A bent 16 mm rod at the tail of a road robot serves as its rear lifting grip, and each of its two legs ends on the outside of a 3 mm aluminium wall, held by one M6 screw from inside; in a jerk a leg pulls up with 270 N, 56 mm out from the wall, which makes 15 N m. The part to design backs the wall on the inside at each screw, where the wall's rim lies 12 mm above the screw, the floor 47 mm below, the corner 28 mm to one side, with a bead of sealer that reaches 8 mm out of it along the wall, and 14 mm of depth is free for part and screw heads. Each robot has two, so 400 are needed a year, in a dry electronics box.

The rod's foot bears on the wall only 8 mm from its screw, so 15 N m pulls at the screw with about 15,100 / 8 = 1.9 kN. A bare 3 mm wall would dish under the screw's head.

A flat pad of 4 mm aluminium 5052 spreads this over 40 × 48 mm. Wall and pad bend side by side, so their stiffness goes from 3³ = 27 to 3³ + 4³ = 91, more than three times as much. It is laser cut from sheet the chassis uses anyway, with 4 mm corners and no bend.

The rod's screw passes a 6.6 mm hole near the top, which leaves the pad 2 mm below the rim. A second hole, 27 mm lower, holds an M6 clinch nut for a screw from outside. This ties the pad's lower end to the wall, and holds the pad in place while the rod is fitted.

The part in OpenSCAD (millimetres):

```openscad
/* Guard pad. The guard is the bent rod. x = 0 lies at the rod's screw, y counts up from the road, with that screw at y = 272,
and z points into the box from the wall's inner face. */

$fn = 96;

CLEAR = 6.6;  // clearance hole
CLINCH = 8.7;  // shank
GUARD_Z = 272;
PAD_T = 4;  // backs the wall where the guard lifts it
PAD_W = 40;
PAD_Z = [234, 282];
PAD_SCREW_Z = 245;
PAD_R = 4;
eps = 0.5;

module pad() {
    linear_extrude(PAD_T)
        offset(r = PAD_R) offset(delta = -PAD_R)
            translate([-PAD_W / 2, PAD_Z[0]])
                square([PAD_W, PAD_Z[1] - PAD_Z[0]]);
}

module bore(y, d) {
    translate([0, y, -eps])
        cylinder(d = d, h = PAD_T + 2 * eps);
}

difference() {
    pad();
    bore(GUARD_Z, CLEAR);
    bore(PAD_SCREW_Z, CLINCH);
}
```
